The base of a 16-tonne hydraulic bottle jack stands on the ground, carries the load and houses the oil passages. Datum: ram axis at ground level; x towards the pump, y back, z up.

- Cylinder: 55 mm bore, M65 × 2, 62.3 mm foot, end at z 26. Ram foot: 40 mm, resting at z 23.
- Reservoir shell: 95.2 mm outside; gasket face at z 36.4.
- Pump barrel: M18 × 1.5, upright at x 66, y 7; washer at z 29.5.
- Links: 11.6 mm apart, on a 7 mm pin along x through x 66, y 32, z 29.9.
- Release valve (M10, 6 mm ball) and overload valve (M14 adjuster, M8 seat): axes enter at y −61.5, z 26, at x −2 and 19.5, sloping 15° down inwards.
- Inlet ball 4 mm, outlet ball 6 mm.
- Load 157 kN, proof 236 kN; oil 66 MPa, 73 MPa at the pump.
- Footprint inside 160 mm square.
- 50,000 a year.

One piece has to join a foot, a cylinder seat, a pump boss, a link lug and two valve bosses, so it is sand cast in ductile iron and machined. The outside has draft from a flat parting at the sole.

The 121 by 132 mm foot puts about 10 MPa on the ground at 157 kN. Four 6 mm ribs run from the collar towards its corners. The 23 mm of iron under the ram leaves room for passages below the cylinder.

The pump's passages are straight drillings from its side: suction 4.3 mm by 41 mm, delivery 6.4 mm by 58 mm. Both stay under ten diameters deep, and their mouths are plugged.

The outlet ball's 7.4 mm cage lies partly under the cylinder's end. The opening left is about 5.5 mm, so the 6 mm ball needs no other keeper.

The lug is cast 14 mm wide and milled to 11.2 mm, which leaves 0.2 mm beside each link.

The model, in FreeCAD:

```python
"""Base."""

import FreeCAD as App
import Part
from FreeCAD import Vector
from math import asin, atan2, cos, degrees, hypot, radians, sin, sqrt, tan

PLATE_W, PLATE_FRONT, PLATE_R, PLATE_T, RIM_W, DISH = 121, -72, 16, 8.6, 5, 1
PLATE_BACK = 60
COLLAR_D, COLLAR_Z, DRAFT, EDGE_R, WEB_R = 108, 41, 2.5, 2, 7
RIB_W, RIB_Z, RIB_ROOT = 6, 27.5, 50
RIBS = [(-49, 80), (-131, 80), (44, 71), (136, 71)]  # bearing and reach
PUMP_X, PUMP_Y, PUMP_BOSS_D, PUMP_BOSS_Z = 66, 7, 28.5, 46
SIDE_X, SIDE_W, SIDE_Z = 80.5, 20, 26
LUG_T, LUG_R, LUG_FIT, LUG_STEP = 14, 8, 11.2, 20  # the lug runs down to the parting
CHEEK_CUTTER, CHEEK_RUN = 6.35, 19
RELEASE_X, OVERLOAD_X, VALVE_Y, VALVE_Z, VALVE_R, VALVE_TILT, VALVE_DRAFT = -2, 19.5, -61.5, 26, 11.5, 15, 6
POCKET_Z, WELL_D, WELL_Z, REGISTER_D, REGISTER_L, POCKET_RELIEF = 26, 41, 23, 62.4, 4.5, 3.15
SPIGOT_D, SEAT_D, SEAT_Z, OIL_R, OIL_D, DRAIN_Y = 74, 95.6, 36.4, 40.2, 4, -25
PORT_Z, PORT_THREAD, PORT_PITCH, PORT_TAP = 29.5, 18, 1.5, 14
SUCTION_Y, SUCTION_Z, SUCTION_D, SUCTION_PLUG = PUMP_Y + 3.4, 18.5, 4.3, 5
DROP_Y, DELIVERY_TURN, DELIVERY_D, DELIVERY_PLUG, PLUG_OVER = PUMP_Y - 3.7, 7, 6.4, 7, 0.5  # an expander is PLUG_OVER longer than thick
INLET_D = 4.8
INLET_THROAT = 3
INLET_Z = 27
CAGE_D = 6.8
THROAT_D = 4.2
OUTLET_D = 7.4
OUTLET_X = 25.7
OUTLET_Z = 20.6
RELEASE_BORE, RELEASE_LAND, RELEASE_THREAD, RELEASE_DEPTH = 12, 11.5, 10, 31
OVERLOAD_BORE = 15
OVERLOAD_LAND = 13
OVERLOAD_THREAD = 14
OVERLOAD_D = 12.5
OVERLOAD_DEPTH = 50
SEAT_THREAD = 8
SEAT_DRILL = 6.8
SEAT_TAP = 61
VALVE_PITCH, VALVE_TAP, POINT = 1.5, 25, tan(radians(31))  # POINT: a drill's cone, depth over radius
CYL_THREAD = 65
CYL_MINOR = 62.8
PIN_D = 7
PIN_PLAY = 0.2
LINK_L = 68
CRANK = 23
HANDLE_ANGLE = 19
PIN_Z = 105.3
LUG_Y = PUMP_Y + 25


def lean(handle):
    """How far the links lean forward with the handle so many degrees over the level."""
    return degrees(asin((LUG_Y - PUMP_Y - CRANK * cos(radians(handle))) / LINK_L))


def pin_rise(handle):
    """The plunger's pin over the base's pin."""
    return LINK_L * cos(radians(lean(handle))) + CRANK * sin(radians(handle))


LUG_Z = PIN_Z - pin_rise(HANDLE_ANGLE)
INWARD = Vector(0, cos(radians(VALVE_TILT)), -sin(radians(VALVE_TILT)))
RELEASE, OVERLOAD = ((Vector(x, VALVE_Y, VALVE_Z), INWARD) for x in (RELEASE_X, OVERLOAD_X))


def turned(profile):
    """A round piece from its (diameter, z) corners."""
    corners = [Vector(d / 2, 0, z) for d, z in profile]
    return Part.Face(Part.makePolygon(corners + corners[:1])).revolve(Vector(0, 0, 0), Vector(0, 0, 1), 360)


def ring(inner, outer, height):
    return Part.makeCylinder(outer / 2, height).cut(Part.makeCylinder(inner / 2, height))


def drilled(at, along, d, depth):
    """The room that a twist drill leaves: full diameter to depth, then its point."""
    hole = Part.makeCylinder(d / 2, depth + 3, at - along * 3, along)
    return hole.fuse(Part.makeCone(d / 2, 0, d / 2 * POINT, at + along * depth, along))


def valve_z(y):
    return VALVE_Z - (y - VALVE_Y) * tan(radians(VALVE_TILT))


def valve_depth(y):
    return (y - VALVE_Y) / cos(radians(VALVE_TILT))


def delivery_y(x):
    return DROP_Y + (x - PUMP_X) * tan(radians(DELIVERY_TURN))


DOWN, ACROSS = Vector(0, 0, -1), Vector(-1, 0, 0)
SUCTION_X, OUTLET_Y, DELIVERY_Z = sqrt(OIL_R**2 - SUCTION_Y**2), delivery_y(OUTLET_X), valve_z(delivery_y(OVERLOAD_X))
SUCTION = (Vector(SIDE_X, SUCTION_Y, SUCTION_Z), ACROSS)
DELIVERY = (
    Vector(SIDE_X - 0.3, delivery_y(SIDE_X), DELIVERY_Z),
    Vector(-cos(radians(DELIVERY_TURN)), -sin(radians(DELIVERY_TURN)), 0),
)
RETURNS = [(x, -sqrt(OIL_R**2 - x**2)) for x in (RELEASE_X, OVERLOAD_X)]
UPRIGHT_HOLES = {
    "inlet cage": (PUMP_X, SUCTION_Y, INLET_D, INLET_Z),
    "inlet throat": (PUMP_X, SUCTION_Y, INLET_THROAT, SUCTION_Z),
    "delivery drop": (PUMP_X, DROP_Y, OIL_D, DELIVERY_Z),
    "outlet cage": (OUTLET_X, OUTLET_Y, OUTLET_D, OUTLET_Z),  # the cylinder's end overhangs it, and keeps the ball in
    "outlet throat": (OUTLET_X, OUTLET_Y, THROAT_D, DELIVERY_Z),
    "cylinder drain": (RELEASE_X, DRAIN_Y, OIL_D, valve_z(DRAIN_Y) - 2),
    "suction hole": (SUCTION_X, SUCTION_Y, OIL_D, SUCTION_Z),
    "release return": (*RETURNS[0], OIL_D, valve_z(RETURNS[0][1])),
    "overload return": (*RETURNS[1], OIL_D, valve_z(RETURNS[1][1])),
}
SIDE_HOLES = {
    "suction": (SUCTION, [(SUCTION_PLUG, SUCTION_PLUG + PLUG_OVER), (SUCTION_D, SIDE_X - SUCTION_X - 0.5)]),
    "delivery": (DELIVERY, [(DELIVERY_PLUG, DELIVERY_PLUG + PLUG_OVER), (DELIVERY_D, SIDE_X - OVERLOAD_X - 2.5)]),
    "release": (RELEASE, [(RELEASE_BORE + 2, 1), (RELEASE_BORE, RELEASE_LAND), (RELEASE_THREAD - VALVE_PITCH, VALVE_TAP + 2.5), (CAGE_D, RELEASE_DEPTH), (THROAT_D, valve_depth(DRAIN_Y))]),
    "overload": (OVERLOAD, [(OVERLOAD_BORE + 1.5, 1.5), (OVERLOAD_BORE, OVERLOAD_LAND), (SEAT_DRILL, SEAT_TAP + 2)]),
}
RELIEF_Z = POCKET_Z + REGISTER_L  # below the thread's relief, the register centres the cylinder and takes its O-ring
POCKET = [(CYL_THREAD + 1, PUMP_BOSS_Z), (CYL_THREAD, PUMP_BOSS_Z - 0.5), (CYL_THREAD, RELIEF_Z + POCKET_RELIEF), (CYL_THREAD + 1, RELIEF_Z + POCKET_RELIEF), (CYL_THREAD + 1, RELIEF_Z),
          (CYL_MINOR, RELIEF_Z), (REGISTER_D, RELIEF_Z - 0.5), (REGISTER_D, POCKET_Z), (WELL_D, POCKET_Z), (WELL_D, WELL_Z)]


def arch(origin, across, width, height):
    """A round-topped outline that stands on the parting with draft."""
    r, a = width / 2, radians(DRAFT)
    foot, shoulder = r / cos(a) + (height - r) * tan(a), (r * cos(a), height - r + r * sin(a))

    def at(u, v):
        return origin + across * u + Vector(0, 0, v)

    left, right = at(-shoulder[0], shoulder[1]), at(*shoulder)
    legs = Part.makePolygon([right, at(foot, 0), at(-foot, 0), left])
    return Part.Face(Part.Wire([*legs.Edges, Part.Arc(left, at(0, height), right).toShape()]))


def drafted(r, height, at=Vector(0, 0, 0), draft=DRAFT):
    """A round boss that narrows upwards."""
    return Part.makeCone(r, r - height * tan(radians(draft)), height, at)


def rounded(width, length, r, z):
    """A rectangle with round corners."""
    x, y = width / 2 - r, length / 2 - r
    centres = [Vector(x, y, z), Vector(-x, y, z), Vector(-x, -y, z), Vector(x, -y, z)]
    corners = [Part.makeCircle(r, c, Vector(0, 0, 1), 90 * i, 90 * i + 90) for i, c in enumerate(centres)]
    edges = []
    for corner, following in zip(corners, corners[1:] + corners[:1]):
        edges += [corner, Part.makeLine(corner.Vertexes[-1].Point, following.Vertexes[0].Point)]
    return Part.Wire(edges)


def foot_plate():
    middle, length = (PLATE_FRONT + PLATE_BACK) / 2, PLATE_BACK - PLATE_FRONT
    inset = PLATE_T * tan(radians(2 * DRAFT))
    plate = Part.makeLoft(
        [
            rounded(PLATE_W, length, PLATE_R, 0),
            rounded(PLATE_W - 2 * inset, length - 2 * inset, PLATE_R - inset, PLATE_T),
        ],
        True,
        True,
    )
    plate = plate.makeFillet(EDGE_R, [e for e in plate.Edges if e.BoundBox.ZMin > PLATE_T - 0.1])
    rim = RIM_W + DISH * tan(radians(65))
    dish = Part.makeLoft(
        [
            rounded(PLATE_W - 2 * rim, length - 2 * rim, PLATE_R - rim, PLATE_T - DISH),
            rounded(PLATE_W - 2 * RIM_W, length - 2 * RIM_W, PLATE_R - RIM_W, PLATE_T),
        ],
        True,
        True,
    )
    return plate.cut(dish).translated(Vector(0, middle, 0))


def collar_with_valve_boss():
    """Both stand on the dished floor of the plate, and blend into it and into each other."""
    floor = PLATE_T - DISH

    def on_collar(edge):
        p = edge.valueAt((edge.FirstParameter + edge.LastParameter) / 2)
        return isinstance(edge.Curve, Part.BSplineCurve) and abs(hypot(p.x, p.y) + p.z * tan(radians(DRAFT)) - COLLAR_D / 2) < 0.01

    release, overload = (
        arch(Vector(x, -COLLAR_D / 4, 0), Vector(1, 0, 0), 2 * VALVE_R, VALVE_Z + VALVE_R).extrude(Vector(0, PLATE_FRONT + COLLAR_D / 4, 0))
        for x in (RELEASE_X, OVERLOAD_X)
    )
    front = Part.makeCylinder(
        PLATE_W,
        PLATE_W,
        Vector(0, VALVE_Y, VALVE_Z),
        Vector(0, -cos(radians(VALVE_DRAFT)), sin(radians(VALVE_DRAFT))),
    )
    boss = release.fuse(overload).removeSplitter().cut(front)
    between = Vector((RELEASE_X + OVERLOAD_X) / 2, -COLLAR_D / 2 + 10, VALVE_Z + 4)
    valley = min(boss.Edges, key=lambda e: e.CenterOfMass.distanceToPoint(between))
    boss = boss.makeFillet(3 * EDGE_R, [valley])
    face = min(boss.Faces, key=lambda f: f.CenterOfMass.y)
    boss = boss.makeFillet(EDGE_R, [e for e in face.Edges if e.CenterOfMass.z > 0.1])

    collar = boss.fuse(drafted(COLLAR_D / 2, COLLAR_Z)).removeSplitter()
    collar = collar.makeFillet(1, [max(collar.Edges, key=lambda e: e.CenterOfMass.z)])
    collar = collar.makeFillet(1.5, [e for e in collar.Edges if on_collar(e)])
    collar = collar.fuse(Part.makeCylinder(COLLAR_D, floor)).removeSplitter()
    ground = next(f for f in collar.Faces if isinstance(f.Surface, Part.Plane) and abs(f.CenterOfMass.z - floor) < 1e-4)
    toe = min(ground.Wires, key=lambda w: w.Length)
    collar = collar.makeFillet(EDGE_R, toe.Edges)
    collar = collar.cut(
        Part.makeBox(3 * COLLAR_D, 3 * COLLAR_D, floor + 0.05, Vector(-1.5 * COLLAR_D, -1.5 * COLLAR_D, 0))
    )
    underside = min(collar.Faces, key=lambda f: f.CenterOfMass.z)
    return collar.fuse(underside.extrude(Vector(0, 0, -1)))


def pump_boss(stock):
    side = Part.makeCylinder(
        PLATE_W,
        PUMP_BOSS_D,
        Vector(SIDE_X, 0, SUCTION_Z),
        Vector(cos(radians(1.2)), 0, sin(radians(1.2))),
    )
    # the passages are drilled from this side
    boss = arch(Vector(PUMP_X, PUMP_Y, 0), Vector(0, 1, 0), SIDE_W, SIDE_Z).extrude(Vector(PUMP_BOSS_D, 0, 0)).cut(side)
    face = max(boss.Faces, key=lambda f: f.CenterOfMass.x)
    boss = boss.makeFillet(1, [e for e in face.Edges if e.CenterOfMass.z > 0.1])
    # the web blends it into the collar
    collar_r, boss_r, apart = COLLAR_D / 2 - 0.4, PUMP_BOSS_D / 2 - 0.4, hypot(PUMP_X, PUMP_Y)
    x = (apart**2 + (collar_r + WEB_R) ** 2 - (boss_r + WEB_R) ** 2) / (2 * apart)  # the centres of the blends
    y = sqrt((collar_r + WEB_R) ** 2 - x**2)
    height = COLLAR_Z - 0.8
    corners = [Vector(0, 0, 0), Vector(x, -y, 0), Vector(apart, 0, 0), Vector(x, y, 0), Vector(0, 0, 0)]
    web = Part.Face(Part.makePolygon(corners)).extrude(Vector(0, 0, height))
    for blend_y in (-y, y):
        web = web.cut(Part.makeCone(WEB_R, WEB_R + height * tan(radians(DRAFT)), height, Vector(x, blend_y, 0)))
    web = web.rotated(Vector(0, 0, 0), Vector(0, 0, 1), degrees(atan2(PUMP_Y, PUMP_X)))
    pump = drafted(PUMP_BOSS_D / 2, PUMP_BOSS_Z + stock, Vector(PUMP_X, PUMP_Y, 0))
    return boss.fuse(web).fuse(pump)


def link_lug():
    a, top = radians(1.2), LUG_Z + LUG_R
    x = PUMP_X - LUG_T
    shoulder, crown = Vector(x, LUG_Y + LUG_R * cos(a), LUG_Z + LUG_R * sin(a)), Vector(x, LUG_Y, top)
    halfway = Vector(x, LUG_Y + LUG_R * cos(radians(45)), LUG_Z + LUG_R * sin(radians(45)))
    sides = Part.makePolygon([
        crown,
        Vector(x, PUMP_Y, top),
        Vector(x, PUMP_Y, 0),
        Vector(x, LUG_Y + LUG_R / cos(a) + LUG_Z * tan(a), 0),
        shoulder,
    ])
    outline = Part.Wire([*sides.Edges, Part.Arc(shoulder, halfway, crown).toShape()])
    lug = Part.Face(outline).extrude(Vector(2 * LUG_T, 0, 0))
    foot, head = LUG_T / 2, LUG_T / 2 - PUMP_BOSS_Z * tan(a)
    section = [(-foot, 0), (foot, 0), (head, PUMP_BOSS_Z), (-head, PUMP_BOSS_Z), (-foot, 0)]
    cheeks = Part.Face(Part.makePolygon([Vector(PUMP_X + u, 0, z) for u, z in section])).extrude(Vector(0, 2 * LUG_Y, 0))
    return lug.common(cheeks)


def rib(reach):
    outline = arch(Vector(RIB_ROOT, 0, 0), Vector(0, 1, 0), RIB_W, RIB_Z)
    fall = Vector(reach - RIB_ROOT, 0, PLATE_T - DISH - RIB_Z - 0.5)
    below = Part.makeBox(3 * reach, 3 * reach, 2 * RIB_Z, Vector(-1.5 * reach, -1.5 * reach, 1 - 2 * RIB_Z))
    return outline.extrude(fall).cut(below)


def base_casting(stock=0):
    """The base as it leaves the sand, with stock on the pump boss and the spigot."""
    casting = foot_plate().fuse(collar_with_valve_boss()).fuse(pump_boss(stock)).fuse(link_lug())
    for bearing, reach in RIBS:
        casting = casting.fuse(rib(reach).rotated(Vector(0, 0, 0), Vector(0, 0, 1), bearing))
    spigot_r = SPIGOT_D / 2 + 3
    spigot = drafted(spigot_r, PUMP_BOSS_Z + stock - COLLAR_Z, Vector(0, 0, COLLAR_Z), 2 * DRAFT)
    return casting.fuse(spigot).removeSplitter()


base = base_casting()
base = base.cut(turned([(0, PUMP_BOSS_Z), *POCKET, (0, WELL_Z)]))
# the reservoir's floor and the shell's seat
base = base.cut(ring(SPIGOT_D, SEAT_D, PUMP_BOSS_Z).translated(Vector(0, 0, SEAT_Z)))
for d, depth in ((PORT_THREAD - PORT_PITCH, PUMP_BOSS_Z - PORT_Z), (PORT_THREAD, PORT_TAP)):
    base = base.cut(Part.makeCylinder(d / 2, depth, Vector(PUMP_X, PUMP_Y, PUMP_BOSS_Z - depth)))
for x, y, d, z in UPRIGHT_HOLES.values():
    base = base.cut(drilled(Vector(x, y, PUMP_BOSS_Z), DOWN, d, PUMP_BOSS_Z - z))
for (mouth, along), steps in SIDE_HOLES.values():
    for step in steps:
        base = base.cut(drilled(mouth, along, *step))
for valve, d, depth in ((RELEASE, RELEASE_THREAD, VALVE_TAP), (OVERLOAD, OVERLOAD_THREAD, VALVE_TAP), (OVERLOAD, OVERLOAD_D, OVERLOAD_DEPTH), (OVERLOAD, SEAT_THREAD, SEAT_TAP)):
    base = base.cut(Part.makeCylinder(d / 2, depth, *valve))
# the lug's cheeks are milled for the links
r, near, far = CHEEK_CUTTER / 2, LUG_Y - CHEEK_RUN / 2, LUG_Y + CHEEK_RUN / 2
for side in (-1, 1):
    x = PUMP_X + side * (LUG_FIT + CHEEK_CUTTER) / 2
    a, b = Vector(x - r, near, LUG_STEP), Vector(x - r, far, LUG_STEP)
    c, d = Vector(x + r, far, LUG_STEP), Vector(x + r, near, LUG_STEP)
    slot = Part.Wire([
        Part.makeLine(a, b),
        Part.Arc(b, Vector(x, far + r, LUG_STEP), c).toShape(),
        Part.makeLine(c, d),
        Part.Arc(d, Vector(x, near - r, LUG_STEP), a).toShape(),
    ])
    base = base.cut(Part.Face(slot).extrude(Vector(0, 0, PUMP_BOSS_Z)))
base = base.cut(
    Part.makeCylinder((PIN_D + PIN_PLAY) / 2, 2 * LUG_T, Vector(PUMP_X - LUG_T, LUG_Y, LUG_Z), Vector(1, 0, 0))
)

result = base.removeSplitter()
Part.show(result)
```
